We need the ring that keeps two 6014 ball bearings (70 x 110 x 20) apart on a wheel hub of a mine robot. The hub's journal is 70.02 mm across, and the facing sides of the inner rings are 28 mm apart. The outer rings stand against two shoulders in the housing, also 28 mm apart. A locknut clamps the inner rings through this ring, which turns with the hub. The fixed housing has a bore of 80.4 mm round it, 26 mm long and starting 1 mm from each bearing. That gap is also the path that must cool a flame from a methane explosion inside the hull: at least 25 mm long, with no more than 0.5 mm on the diameter. The inner rings' side faces reach about 82 mm across. Make 120 a year.

Two jobs set this ring: it passes the locknut's force, and its outside is one wall of the flame path. An outside diameter of 80 leaves 0.4 mm in the 80.4 bore, inside the limit and still free to turn. It also stays under the inner rings' 82 mm, so it cannot touch the outer rings.

The length is 28, turned to +0.05/0 and never less than the distance between the housing's shoulders: with a shorter ring the locknut would press the balls against the outer rings. Chamfers of 0.5 leave 27 mm at full diameter, which covers the housing's whole 26 mm land. The bore is 70.1, so it slides over the 70.02 journal.

The chamfered end faces have π/4 × (79² − 71.1²) = 930 mm², so each 10 kN of clamp force gives 11 MPa. C45 carries that easily. The ring is turned from tube and finished from both ends in soft jaws, because the end faces must be parallel for the bearings to sit square. It is then blackened.

The part in CadQuery (millimetres):

```python
"""Bearing spacer."""

import cadquery as cq

B6014 = (70, 110, 20)
CARTRIDGE_X = 204
OUTER_BEARING_X = 252
HUB_SEAL = (80, 110, 10)

INNER_BEARING_END = CARTRIDGE_X + B6014[2]


def tube(bore, outside, length, edge=0.5):
    return (
        cq.Workplane("XY")
        .circle(outside / 2)
        .circle(bore / 2)
        .extrude(length)
        .faces("<Z or >Z")
        .edges()
        .chamfer(edge)
    )


result = tube(B6014[0] + 0.1, HUB_SEAL[0], OUTER_BEARING_X - INNER_BEARING_END)
```
